On each side of a mobile robot a small laser scanner looks out of a flat face. It needs a guard against door frames and leaning hands.

- Datum: the flat face and the scanner's axis, which is square to it.
- The scanner's head is 44 mm across and stands 21 mm out. It scans parallel to the face through 240°, evenly about straight ahead. Nothing may stand in that field.
- Two 3.4 mm holes in the face, 28 mm from the axis and 40° to each side of straight back, are reached from inside the robot.
- Stay within 30 mm of the face.
- A hand may press on the outer edge with 50 N.
- Indoors, wiped with disinfectant, in scattered UV-C.
- Two per robot, so 400 a year.

The scanner leaves 120° free behind it, so everything that holds the guard must stand there. I use a round cap, 56 mm across and 7 mm thick, on one curved bridge.

The bridge is 9 mm wide on a radius of 28 mm. With its rounded ends it spans about 98°, inside the blind sector. Its ends lie over the two holes, where 4 mm bores 7 mm deep take heat-set inserts, so no screw shows outside.

The cap's underside is 22.5 mm up and the bridge's inner face is at 23.5 mm radius. Both clear the head by 1.5 mm. The top is at 29.5 mm, with rounded edges that slide off a door frame.

The cap's thickness is set by how far it bends, not by its strength. A press of 50 N on the front edge would load a 4.5 mm cap at the bridge with about 25 MPa at most, which PA12 bears for a moment. But with PA12's modulus of 1700 MPa that cap would also bend by about 2 mm over the front of the head, and the bridge's lean adds 0.4 mm. That is more than the gap of 1.5 mm, so the hand would press on the scanner. At 7 mm the stress is about 10 MPa and the cap bends by about 0.5 mm; with the bridge's lean it gives about 0.9 mm and stays clear. A plain two-part mould that opens along the axis could form the guard, but walls this thick would sink as they cool, and would first have to be cored out; sintering makes them solid, without tools. The guard is painted like the robot's covers, as bare PA12 grows brittle in UV-C and its pores hold dirt.

The model, in CadQuery:

```python
"""Laser guard. A cap over the side laser's window, on a bridge in the blind sector behind it."""

import math
import cadquery as cq

SIDES = (1, -1)  # of the x axis, which points straight ahead
GUARD_D, GUARD_RISE, GUARD_CAP, GUARD_WALL, GUARD_BRIDGE = 56, 29.5, 7, 4.5, 80  # the cap's diameter, top and thickness, half the bridge's width, and the degrees between the screws


def polar(radius, angle, x=0, y=0):
    return x + radius * math.cos(math.radians(angle)), y + radius * math.sin(math.radians(angle))


def both_sides(*points):
    return [(x, side * y) for x, y in points for side in SIDES]


GUARD_SCREWS = both_sides(polar(GUARD_D / 2, 180 - GUARD_BRIDGE / 2))

start, end = 180 - GUARD_BRIDGE / 2, 180 + GUARD_BRIDGE / 2
outer, inner = GUARD_D / 2 + GUARD_WALL, GUARD_D / 2 - GUARD_WALL

bridge = (
    cq.Workplane("XY")
    .moveTo(*polar(outer, start))
    .threePointArc((-outer, 0), polar(outer, end))
    .threePointArc(polar(GUARD_WALL, end + 90, *GUARD_SCREWS[1]), polar(inner, end))
    .threePointArc((-inner, 0), polar(inner, start))
    .threePointArc(polar(GUARD_WALL, start - 90, *GUARD_SCREWS[0]), polar(outer, start))
    .close()
    .extrude(GUARD_RISE - 2)
    .faces(">Z")
    .edges()
    .fillet(2)
)

cap = (
    cq.Workplane("XY", origin=(0, 0, GUARD_RISE - GUARD_CAP))
    .circle(GUARD_D / 2)
    .extrude(GUARD_CAP)  # thick enough to stay off the scanner's head under a hand
    .faces(">Z")
    .edges()
    .fillet(3)
)

inserts = cq.Workplane("XY").pushPoints(GUARD_SCREWS).circle(4 / 2).extrude(7)  # for heat-set inserts

result = bridge.union(cap).cut(inserts)
```
